Each fuel tank of this machine breathes through a float valve that must stand upright, high under a hood. It needs a holder on the engine bay's wall, a 6 mm steel plate.

The valve's axis is 25 mm from the wall's face. Its seat is 9 mm below the wall's top edge and 105 mm below the hood's top. The valve has an M16 neck, 13 mm long, under a 22 mm hexagon, and rises 40 mm above its seat. A hose of 13 mm outside diameter comes up to it from below. It weighs only 60 g, but it is tightened with a spanner, shakes with a diesel engine, and must stand upright on the level machine: only then does it breathe up to 70 degrees of tilt, and shut beyond, to every side alike. We build 120 of these holders a year.

The valve weighs almost nothing, so thread and stiffness decide. A thin bent angle would need a nut under it, just where the hose is. I use one flat block of S355, 12 mm thick, and tap it M16. That gives the 13 mm neck nearly its full length of thread.

The block is 45 mm long and 40 mm wide. One edge is welded square to the wall, which sets the valve upright without any adjustment. The hole lies 25 mm from that edge and 20 mm from the other three, so 12 mm of metal surround the thread when the spanner pulls. The two free corners are rounded by 10 mm.

Laser cutting makes the outline and the hole for the tap. There is no bend and no loose part to shake off.

The part in CadQuery (millimetres):

```python
"""Vent bracket. Its +x edge is welded to the bay wall. The origin is on the valve's axis, at its seat; z points up, and the block lies below z = 0."""

import cadquery as cq

VENT_AT = (398, 920, 1055)
VENT_BRACKET = (45, 40, 12)
CHEEK_X = 413
CHEEK_T = 10
BAY_X = CHEEK_X + CHEEK_T


(length, width, t), wall = VENT_BRACKET, BAY_X - VENT_AT[0]

result = (
    cq.Workplane("XY")
    .box(length, width, t, centered=(False, True, False))
    .translate((wall - length, 0, -t))
    .edges("|Z and <X")
    .fillet(10)
    .faces(">Z")
    .workplane(origin=(0, 0, 0))
    .hole(16)
)
```
